- A trim piece for the front of a robot mower's hood. It gives the nose its face; no air has to pass.
- Datum: rear axle, x forward, z up from the lawn, y from the centre line, in mm.
- Hood's nose behind it: on the centre line x 348 at z 137, 361 at z 103 and on toward 369 at z 52, but cut off at about z 82, just above the bumper; curving back to the sides.
- Two 4.4 holes in the nose at y ±27.5, z 106, pointing forward. Behind each is a flat face at x 354, reachable from inside before the hood is fitted.
- The bumper's top edge passes below at about z 81, and its front stands at x 394, so walls never touch the grille. Hedges and hands do.
- Keep within 150 wide and below z 145.
- Sun, rain and hose water. 4,000 a year.

Nothing loads this piece but twigs and fingers, so looks, weather and a simple mould decide it. It is ASA, injection moulded with a 2.2 mm wall and drawn straight forward, without slides.

Just behind its bevelled edge the face is 132 mm wide at the foot and 112 at the top, from z 83.5 to 136, and leans back 14 degrees with the nose. Its back edge follows the hood's curve with 0.1 mm to spare, so no gap shows. The sides widen rearward by 3 degrees for release.

Inside a frame about 6 mm wide the field is sunk 2 mm and left closed. Nine upright bars stand in it at 11 mm pitch, about 2.5 mm wide at the root and tapered by 12 degrees a side.

With a flat back the frame would be 4.1 mm thick from front to back, nearly twice the wall, and would show sink marks. So its back has a groove all round, about 2.2 mm wide and 2 mm deep, just inside the side walls; that leaves about 2.2 mm.

Two round pegs pass through the nose. They are 4.0 mm thick at the flat face, where push-on clips grip them from inside, so no fastener shows in front. Solid pegs would be 4.2 mm thick where they meet the 2.2 mm field, and each would leave a sink mark between two bars. So each is cored from its rear end, 12 mm deep and 1.8 mm wide at the root, which leaves a 1.2 mm wall there. The hole widens rearward for release, and the wall under the clip is 1.0 mm.

The part in CadQuery (millimetres):

```python
"""Grille."""

import math
import cadquery as cq
from cadquery import Vector

TRIM_WALL = 2.2  # of the sides, the frame and the sunk field
ROOT_R = 1.4  # where two moulded walls meet
DRAFT = 0.6  # on bosses, ribs and cored holes
CENTRE_LINE = [(-138, 0, 100), (-127, 0, 161), (-99, 0, 206), (-58, 0, 232), (3, 0, 244), (74, 0, 238), (169, 0, 218), (259, 0, 191), (320, 0, 162), (348, 0, 137), (361, 0, 103), (369, 0, 52)]
HOOD_CREASE = [(-133, 132, 100), (-122, 132, 157), (-94, 132, 202), (-56, 132, 228), (3, 131, 241), (75, 126, 235), (169, 118, 215), (265, 104, 184), (315, 94, 160), (343, 89, 134), (356, 92, 102), (364, 99, 52)]
CHEEK_FOOT = [(-120, 144, 95), (-107, 144, 150), (-79, 146, 185), (-35, 152, 200), (40, 161, 186), (120, 169, 165), (177, 162, 157), (239, 148, 148), (294, 129, 139), (321, 118, 127), (335, 116, 103), (349, 118, 45)]
SHOULDER = [(-110, 151, 90), (-98, 152, 143), (-71, 156, 176), (-28, 165, 187), (42, 180, 175), (116, 188, 160), (181, 180, 152), (242, 165, 144), (293, 142, 136), (319, 126, 124), (331, 121, 102), (345, 123, 42)]
FLANK_FOOT = [(-65, 166, 45), (0, 186, 45), (65, 199, 45), (128, 202, 45), (180, 194, 45), (234, 180, 45), (278, 164, 45), (312, 146, 45), (339, 129, 45)]
STATIONS = [(-30, a) for a in (-50, -43, -36, -28, -19, -10, 0)] + [(x, 0) for x in (5, 40, 75, 110, 145, 180, 214, 246, 275)] + [(300, a) for a in (0, 8, 16, 23, 30, 38, 47, 58)]  # (x, lean) of the section planes
STATION_Z = 25  # the section planes lean about this height
HOOD_STEP = (2.5, 4.5)  # out and down from the crease to the cheek
CHEEK_BULGE, FLANK_BULGE = 0.07, 0.015
GRILLE_X, GRILLE_Z, GRILLE_TOP, GRILLE_LEAN = 372, 83.5, 136, 14
GRILLE_HALF, GRILLE_HALF_TOP, GRILLE_FRAME, GRILLE_SLATS, GRILLE_PITCH = 66, 56, 6, 9, 11
PEG_Y, PEG_Z, PEG_D, PEG_CORE, PEG_SEAT = 27.5, 106, 4, 1.8, 354


def tan(degrees):
    return math.tan(math.radians(degrees))


def post(d, y, z0, z1, draft=DRAFT):
    """A round boss or cored hole: d at z0, narrowing by the draft toward z1 (widening, if that is negative)."""
    high = abs(z1 - z0)
    return cq.Solid.makeCone(d / 2, d / 2 - high * tan(draft), high, Vector(PEG_SEAT + z0, y, PEG_Z), Vector(z1 - z0, 0, 0))


def station_points():
    """For each station: its plane, and where the shell's five lines pass through it, as (y, height)."""
    curves = [cq.Edge.makeSpline([Vector(*p) for p in row]) for row in (CENTRE_LINE, HOOD_CREASE, CHEEK_FOOT, SHOULDER, FLANK_FOOT)]
    stations = []
    for x, lean in STATIONS:
        plane = cq.Plane(origin=(x, 0, STATION_Z), xDir=(0, 1, 0), normal=(1, 0, -tan(lean)))
        points = []
        for curve in curves:
            low, high = 0.0, 1.0
            for _ in range(26):
                middle = (low + high) / 2
                spot = curve.positionAt(middle) - plane.origin
                low, high = (middle, high) if spot.dot(plane.zDir) < 0 else (low, middle)
            points.append(Vector(spot.y, spot.dot(plane.yDir)))
        stations.append((plane, points))
    return stations


def outward(a, b):
    return Vector(a.y - b.y, b.x - a.x).normalized()


def control_polygon(points):
    """Half a section, from the hood's middle down to the flank's foot; hood, cheek and flank bow out toward a control point."""
    centre, crease, cheek, shoulder, foot = points
    step = crease + Vector(HOOD_STEP[0], -HOOD_STEP[1])

    def bow(a, b, bulge):
        return (a + b) * 0.5 + outward(a, b) * (2 * bulge * (b - a).Length)

    return [Vector(0, 2 * centre.y - crease.y), crease, step, bow(step, cheek, CHEEK_BULGE), cheek, shoulder, bow(shoulder, foot, FLANK_BULGE), foot]


def inset_polygon(stations, k, inset):
    """Station k's polygon, moved inward so that the wall is inset thick, square to the surface."""
    plane, polygon = stations[k][0], control_polygon(stations[k][1])
    near = [[p.toWorldCoords(v) for v in control_polygon(points)] for p, points in (stations[max(k - 1, 0)], stations[min(k + 1, len(stations) - 1)])]
    legs = [(Vector(1, 0), 0)]
    for first, last in ((0, 1), (1, 2), (2, 4), (4, 5), (5, 7)):
        run = near[1][first] + near[1][last] - near[0][first] - near[0][last]
        normal = run.cross(plane.toWorldCoords(polygon[last]) - plane.toWorldCoords(polygon[first])).normalized()
        deep = inset / math.sqrt(max(1 - normal.dot(plane.zDir) ** 2, 0.3))
        for i in range(first, last):
            n = outward(polygon[i], polygon[i + 1])
            legs.append((n, n.dot(polygon[i]) - deep))
    legs.append((Vector(0, 1), polygon[-1].y - inset))
    return [Vector(c * m.y - d * n.y, n.x * d - m.x * c) * (1 / (n.x * m.y - n.y * m.x)) for (n, c), (m, d) in zip(legs, legs[1:])]


def shell_body(inset):
    """Hood, cheeks, shoulders and flanks as one solid."""

    def flip(p):
        return Vector(-p.x, p.y)

    stations = station_points()
    sections = []
    for k, (plane, _) in enumerate(stations):
        top, crease, step, cheek_bow, cheek, shoulder, flank_bow, foot = inset_polygon(stations, k, inset)
        half = [[crease, step], [step, cheek_bow, cheek], [cheek, shoulder], [shoulder, flank_bow, foot]]
        other_half = [[flip(p) for p in reversed(run)] for run in reversed(half)]
        runs = [[flip(crease), top, crease], *half, [foot, flip(foot)], *other_half]
        sections.append(cq.Wire.assembleEdges([cq.Edge.makeBezier([plane.toWorldCoords(p) for p in run]) for run in runs]))
    return cq.Solid.makeLoft(sections)


def grille_face(back, inset, radius):
    """The grille's outline, back behind its leaning face; it widens rearward for the draft."""
    grow = back * tan(3) - inset
    rows = [(GRILLE_HALF + grow, GRILLE_Z + inset - back * tan(1)), (GRILLE_HALF_TOP + grow, GRILLE_TOP + grow)]
    points = [Vector(GRILLE_X - back - (z - GRILLE_Z) * tan(GRILLE_LEAN), y, z) for y, z in rows + [(-y, z) for y, z in reversed(rows)]]
    wire = cq.Wire.makePolygon(points, close=True)
    return wire.fillet2D(radius, wire.Vertices())


def grille_loft(*faces):
    return cq.Workplane(obj=cq.Solid.makeLoft([grille_face(*face) for face in faces], True))


def grille_hollow(inset):
    # The sunk field's back stands in the hollow, which leaves a groove behind the frame
    field = grille_loft((2 + inset, GRILLE_FRAME + 0.7 - inset, 4), (1, GRILLE_FRAME + 0.4 - inset, 4))
    return (
        grille_loft((40, inset, 2), (inset, inset, 2))
        .faces(">X").edges().fillet(ROOT_R / 2)
        .cut(field)
    )


def make_grille():
    leaning = cq.Plane(origin=(GRILLE_X, 0, GRILLE_Z), xDir=(tan(GRILLE_LEAN), 0, -1), normal=(1, 0, tan(GRILLE_LEAN)))
    slats = (
        cq.Workplane(leaning)
        .workplane(offset=-3)
        .center(-30, 0)
        .rarray(1, GRILLE_PITCH, 1, GRILLE_SLATS)
        .rect(80, 3)
        .extrude(2.7, taper=12)
    )
    sunk = grille_loft((-1, GRILLE_FRAME - 0.5, 2), (2, GRILLE_FRAME + 0.5, 2)).cut(slats)
    grille = (
        grille_loft((30, 0, 4), (1.5, 0, 4), (0, 1.5, 2.5))
        .cut(sunk)
        .cut(grille_hollow(TRIM_WALL))
        .cut(cq.Workplane(obj=shell_body(-0.1)))
    )
    for y in (PEG_Y, -PEG_Y):
        grille = grille.union(cq.Workplane(obj=post(PEG_D + 0.22, y, 9.5, -4)))
        grille = grille.cut(cq.Workplane(obj=post(PEG_CORE, y, 8, -4, -DRAFT)))  # cored from the rear, up to the field
    return grille


result = make_grille()
```
